Above each wheel arm of a tracked carrier, a part hangs from a steel bracket. It holds the top of the suspension spring and a bump buffer, and ends the arm's travel. Distances run down from the bracket's underside.

- Bracket: 10 mm thick, with an 8 mm reamed hole.
- Spring: 34 mm outside, 25 mm inside, 71 mm long at rest, with its lower end at 74 mm.
- Buffer: polyurethane, 20 mm across, 40 mm long, bore 8.5 mm. It may be shortened by 12 mm, at 3 kN.
- The arm's striking face is 22 mm across. At full lift it is tilted by 18° and crosses the spring's axis at 46 mm.
- There the arm must stop on metal before the buffer is crushed.
- The surroundings are muddy and damp; 800 pieces a year.

The end of travel sets the lengths. The buffer must be 28 mm long when the striking face reaches 46 mm, so its shoulder sits at 18 mm. From there an 8.8 mm rod grips the 8.5 mm bore and runs down inside the buffer.

The rod ends in a blunt cone with its flank at 18°, the tilt of the arm at full lift. The face therefore lands along the cone's flank and not on a sharp edge. Because this end takes the metal-to-metal blow, I use C45.

At the top, a 7.96 mm stem is held in the bracket with retaining compound, and a 34 mm flange, 3 mm thick, passes the spring's force to the bracket. A 24.4 mm spigot centres the spring; below it a 22 mm core clears the coils and backs the buffer across its full width.

Rod, core and spigot are turned on the bar, then the core holds the piece for the stem. It is zinc plated.

The model, in OpenSCAD:

```openscad
// Spring guide. The buffer grips its rod. The rod's cone lies on the tilted seat once the buffer's stroke is used up, and so keeps it from being crushed.

$fn = 96;

LEAD_IN = 0.5;
SPIGOT_PLAY = 0.04;
KNUCKLE_D = 16;
TREAD_H = 13;
WHEEL_D = 100;
ROAD_Z = TREAD_H + KNUCKLE_D / 2 + WHEEL_D / 2;
RAIL_LOW = 177;
ARM_DROP = 39;
ARM_LIFT = 18;
PIVOT_Z = ROAD_Z + ARM_DROP;
SPRING_LEVER = 56;
SEAT_DROP = 17;
SPRING_D = 34;
SPIGOT_D = 24.4;
SPIGOT_L = 5;
SPRING_CORE_D = 22;
SEAT_T = 3;
SEAT_STEM_D = 8;
SEAT_STEM_L = 10;
SEAT_H = 13;
BRACKET_T = 10;
BRACKET_NOTCH = 3;
BUFFER_L = 40;
BUFFER_STROKE = 12;
GUIDE_ROD_D = 8.8;
GUIDE_TIP_D = 3;
BRACKET_Z = RAIL_LOW + BRACKET_NOTCH - BRACKET_T;
GUIDE_L = BRACKET_Z - PIVOT_Z - (SEAT_H - SEAT_DROP + SPRING_LEVER * sin(ARM_LIFT)) / cos(ARM_LIFT);  // down to the seat's top at full lift
GUIDE_H = GUIDE_L + BUFFER_STROKE - BUFFER_L;

stem = SEAT_STEM_D - SPIGOT_PLAY;
spigot_end = SEAT_T + SPIGOT_L;
tip = GUIDE_L - GUIDE_TIP_D / 2 * tan(ARM_LIFT);
shoulder = GUIDE_L - GUIDE_ROD_D / 2 * tan(ARM_LIFT);

// A stem, a flange for the spring's end, a spigot that centres it, a core that clears its coils and the rod.
rotate_extrude()
    polygon([
        // stem
        [0, -SEAT_STEM_L],
        [stem / 2 - LEAD_IN, -SEAT_STEM_L],
        [stem / 2, -SEAT_STEM_L + LEAD_IN],
        [stem / 2, 0],
        // flange
        [SPRING_D / 2, 0],
        [SPRING_D / 2, SEAT_T],
        // spigot
        [SPIGOT_D / 2, SEAT_T],
        [SPIGOT_D / 2, spigot_end],
        // core
        [SPRING_CORE_D / 2, spigot_end + SEAT_T],
        [SPRING_CORE_D / 2, GUIDE_H - LEAD_IN],
        [SPRING_CORE_D / 2 - LEAD_IN, GUIDE_H],
        // rod
        [GUIDE_ROD_D / 2, GUIDE_H],
        [GUIDE_ROD_D / 2, shoulder],
        [GUIDE_TIP_D / 2, tip],
        [0, tip]
    ]);
```
